- Closes the window in a screen's mounting plate through which a technician plugs in its leads.
- Window: 80 wide, 84 high, corner radius 6; the plate is 10 mm thick. Datum: the middle of the window's lower edge, on the plate's rear face; x runs to the left as seen from behind.
- From 47 mm up, the screen's back lies 16 mm in front of that face. It has M4 threads, 7 deep, at x = ±31, 72 mm up.
- Lower down, the screen's back lies 10 mm in front of that face, against the plate. A well for the leads, 72 wide and 19 deep, is sunk in it up to 36 mm.
- A camera plug stands 6 mm out of the screen's back at x = −20, 60 mm up, and must not shake loose.
- The plate slides up and down past the edge of a housing, so nothing behind may catch a finger: no step, no screw head.
- A finger may press with 30 N anywhere, also at the bottom edge.
- The space behind the window must stay free for plugs and leads.
- 200 a year, black.

Flush is the main demand, so the cover fills the window instead of lying on it, with 0.3 mm of gap all round and countersunk screws. With columns, rim and a pad on one side and only 200 a year, it is printed from nylon powder, smoothed and dyed. No tool is needed.

It is a shallow tray: a 2.5 mm floor level with the plate's rear face, and a 2 mm rim as deep as the plate. Both screws sit near the top, 72 mm over the datum, but lower down the rim stands on the screen's back at both sides. So 30 N at the lower edge can only bend it across the 72 mm of the well. Even the lower rim alone, 2 mm by 10, gives no more than 30 × 72³ / (48 × 1700 × 167) = 0.8 mm there. A bare 2.5 mm plate would give 7.5 mm before it met the screen.

Two columns of 11 mm diameter reach the 16 mm to the screen's back. The screws clamp through them and can't bend the floor. A third, thinner column ends 0.3 mm short of the camera's plug. It doesn't press on the plug, but leaves it no room to back out. The rest of the tray is hollow for the leads.

The part in CadQuery (millimetres):

```python
"""Plug cover. Flush in the mounting plate; a pad keeps the camera's plug in. Its rear face lies on z = 0, and z runs toward the screen; y is up, and the window's lower edge is at y = 1356"""

import cadquery as cq

CLEAR = {3: 3.4, 4: 4.5, 5: 5.5, 6: 6.6, 8: 9.0}
SINK = {4: 9, 6: 13.5}  # ISO 10642
STALK_Y = -57
USB_AT = (-20, 1416)
USB_BODY = (12, 8, 6)
PLUG_WINDOW, PLUG_COVER_T, PLUG_COVER_GAP, PLUG_COVER_SCREW = (80, 1356, 1440, 6), 2.5, 0.3, (31, 1428)  # width, from, to, radius
MOUNT_Y = -51
MOUNT_T = 10


def both(*points):
    """The points and their mirror images in x."""
    return [(s * p[0], *p[1:]) for p in points for s in (1, -1)]


def rounded(width, z0, z1, radius, x=0):
    return (
        cq.Sketch()
        .push([(x, (z0 + z1) / 2)])
        .rect(width, z1 - z0)
        .reset()
        .vertices()
        .fillet(radius)
        .reset()
    )


PLUG_COVER_POINTS = both(PLUG_COVER_SCREW)


def plug_window(grow=0):
    width, z0, z1, radius = PLUG_WINDOW
    return rounded(width + 2 * grow, z0 - grow, z1 + grow, radius + grow)


reach = MOUNT_Y + MOUNT_T - STALK_Y
rear = cq.Workplane(cq.Plane(origin=(0, 0, 0), xDir=(-1, 0, 0), normal=(0, 0, -1)))
pocket = (
    cq.Workplane("XY", origin=(0, 0, PLUG_COVER_T))
    .placeSketch(plug_window(-PLUG_COVER_GAP - 2))
    .extrude(MOUNT_T)
)

cover = (
    cq.Workplane("XY")
    .placeSketch(plug_window(-PLUG_COVER_GAP))
    .extrude(MOUNT_T)
    .cut(pocket)
    .pushPoints(PLUG_COVER_POINTS)
    .circle(5.5)
    .extrude(reach)
    .pushPoints([USB_AT])
    .circle(3)
    .extrude(reach - USB_BODY[2] - PLUG_COVER_GAP)
    .copyWorkplane(rear)
    .pushPoints(PLUG_COVER_POINTS)
    .cskHole(CLEAR[4], SINK[4], 90)
)

result = cover
```
